- Seals a plastic cap to a cast joint housing against dust and splashes (IP54).
- The housing is a round barrel, 118 mm outside, cut off at 22° to square. Its wall at the cut is 3.3 to 4.5 mm thick.
- The cap's rim is parallel to the cut, 1 mm away from it, and 119 to 120 mm across outside. Screws on fixed pillars set this gap; the seal doesn't carry the cap.
- Both rims are uneven by a few tenths.
- The cap comes off for service, and the seal should stay on the housing.
- Quantity: 4,500 a year.

With the gap fixed at 1 mm, the seal must be soft enough not to bow a plastic cap between its screws. I take closed-cell foam 1.5 mm thick. It is squeezed by a third, which also takes up the unevenness of the rims.

A round barrel cut at 22° shows an oval face, so the gasket is a flat oval ring: 128.2 × 118.9 mm outside and 3.2 to 3.5 mm wide. Its inner edge stays on the wall all the way round, and its outer edge stays under the cap's rim.

It is die cut from self-adhesive sheet. The adhesive keeps it on the housing when the cap comes off.

The part in CadQuery (millimetres):

```python
"""Large gasket."""

from math import cos, radians
import cadquery as cq

BARREL_D = 118  # housing
RIM_SLANT = 22
CAP_LIP = 0.9
GASKET_T = 1.5
GASKET_W = 3.2


def rim_oval(d):
    """The half axes of a round wall where the slanted rim cuts it."""
    return d / 2 / cos(radians(RIM_SLANT)), d / 2


def gasket_ovals(barrel_d):
    d = barrel_d + CAP_LIP
    return rim_oval(d), rim_oval(d - 2 * GASKET_W)


outer, inner = gasket_ovals(BARREL_D)

result = cq.Workplane("XY").ellipse(*outer).ellipse(*inner).extrude(GASKET_T)
```
